Please design the cover over the tractor's tanks and electronics. It continues the front hood's outline: 916 mm wide, shoulders from 1,598 mm up to a 724 mm wide roof at 1,682 mm. Lengths are from its front edge, heights from the ground. It ends at 913 mm, and its sides at height 1,005. The frame's outer faces are 10 mm inside the sheet. M6 threads lie there at 53, 333 and 613 mm, height 1,045, and at 738 mm, heights 1,158, 1,334 and 1,510. Allow 3 mm of error. Two 90 mm filler flanges pass the roof at ±270 mm, 393 mm back. The right tank's covers, 78 to 633 mm back and 1,120 to 1,460 high, must come off with the hood on. Hot air leaves upward under a cowl. Stop buttons, a beacon and aerials mount on it. It lifts straight off. Thirty a year.

Thirty a year won't pay for a press tool, so the shape has straight folds only. One 2 mm DC01 sheet takes four folds, two at each shoulder, and stays open below so that it lifts off.

The twelve frame screws pass through 13 mm holes. An M6 screw can then shift 3.5 mm each way, which covers the frame's error. Its 10.5 mm head would slip through such a hole, so each screw gets a washer 25 mm across and 3 mm thick. Slotted shims fill the 10 mm between sheet and frame, with leaves added or taken out to suit the frame's error; without them the screws would pull the sides in. The fillers get 100 mm holes, 5 mm clear all round, so the hood comes down over them.

A 680 x 425 mm window in the side frees both tank covers; the other side has the same window. Four roof outlets of 210 x 150 mm let 0.12 m2 of hot air up under the cowl, whose rear half is held by four clinch nuts. Stop and reset buttons sit in 22.3 mm holes in the flanks, and the beacon and aerials in 16.5 mm holes at the roof's rear. It is powder coated after welding to its tail wall.

The model, in CadQuery:

```python
"""Rear hood.

z is the height from the ground, and +x the tractor's left. y runs rearward from the tractor's grille: the hood's front edge lies at y = 1567.
"""

import cadquery as cq

SIDES = (-1, 1)  # right, left
CLINCH = {5: (6.4, 8.7, 2), 6: (8.7, 11, 4)}  # clinch nuts: hole, body, height


def paired(*points):
    """The points and their mirror images across the centre line."""
    return [(s * u, v) for u, v in points for s in (SIDES if u else (1,))]


SKIN, SKIN_R = 2, 3  # sheet and inside bend radius
FACE_X, SIDE_X = 362, 458  # half widths of the flat roof and across the sides
ROOF_Z = 1682
SHOULDER_Z = 1598
SILL_Z = 1005
HOOD_Y = 1565
TAIL_Y = 2480
HOOD_GAP = 2
PANEL_SCREW_Z = [1510 - 88 * k for k in range(6)]
TANK_WINDOW = (1590, 2270, 1110, 1535)  # y and z
SILL_SCREW_Y, POST_SCREW_Z = (1545, 1620, 1900, 2180), PANEL_SCREW_Z[::2]  # the first holds the front hood, the others the rear one
STOP_AT = (2400, 1450)
RESET_AT = (2400, 1370)
BUTTON_HOLE = 22.3
COWL_Y = 1600
COWL_POSTS = paired((290, -590), (290, -130), (290, 130), (290, 590))
REAR_VENTS = (1850, 2070)
BEACON, AERIALS = (-285, 2385), [(250, 2385), (120, 2440)]
FLOAT_HOLE = 13
POST_Y = (682, 1500, 2305)
BEARER_Z = 1045
HOOD_SCREWS = [*[(y, BEARER_Z) for y in SILL_SCREW_Y], *[(POST_Y[2], z) for z in POST_SCREW_Z]]
FILLER_AT = (270, 1960)
NECK_FLANGE = (90, 6)

HOOD_SECTION = [(SIDE_X, SILL_Z), (SIDE_X, SHOULDER_Z), (FACE_X, ROOF_Z), (-FACE_X, ROOF_Z), (-SIDE_X, SHOULDER_Z), (-SIDE_X, SILL_Z)]


def rounded_rect(width, height, r):
    return cq.Sketch().rect(width, height).vertices().fillet(r)


hood = (
    cq.Workplane("XZ", origin=(0, TAIL_Y, 0))
    .polyline(HOOD_SECTION)
    .close()
    .extrude(TAIL_Y - HOOD_Y - HOOD_GAP)
    .edges("|Y and (not <Z)")
    .fillet(SKIN_R + SKIN)
    .faces("<Z or <Y or >Y")
    .shell(-SKIN)
)

roof = cq.Workplane("XY", origin=(0, 0, ROOF_Z))
vents = [(x, y) for y in REAR_VENTS for x in (-125, 125)]
posts = [(x, COWL_Y + y) for x, y in COWL_POSTS if HOOD_Y + HOOD_GAP < COWL_Y + y < TAIL_Y]
hood = (
    hood
    .cut(roof.pushPoints(vents).placeSketch(rounded_rect(210, 150, 20)).extrude(-SKIN))  # hot-air outlets
    .cut(roof.pushPoints(posts).circle(CLINCH[5][0] / 2).extrude(-SKIN))
    .cut(roof.pushPoints([BEACON, *AERIALS]).circle(16.5 / 2).extrude(-SKIN))
    .cut(roof.pushPoints(paired(FILLER_AT)).circle((NECK_FLANGE[0] + 10) / 2).extrude(-SKIN))
)

y0, y1, z0, z1 = TANK_WINDOW
middle = cq.Workplane("YZ")
left = cq.Workplane("YZ", origin=(SIDE_X, 0, 0))
hood = (
    hood
    .cut(
        middle.pushPoints([((y0 + y1) / 2, (z0 + z1) / 2)])
        .placeSketch(rounded_rect(y1 - y0, z1 - z0, 25))
        .extrude(SIDE_X, both=True)
    )
    .cut(middle.pushPoints(HOOD_SCREWS[1:]).circle(FLOAT_HOLE / 2).extrude(SIDE_X, both=True))
    .cut(middle.pushPoints([STOP_AT]).circle(BUTTON_HOLE / 2).extrude(SIDE_X, both=True))
    .cut(left.pushPoints([RESET_AT]).circle(BUTTON_HOLE / 2).extrude(-SKIN))
)

result = hood
```
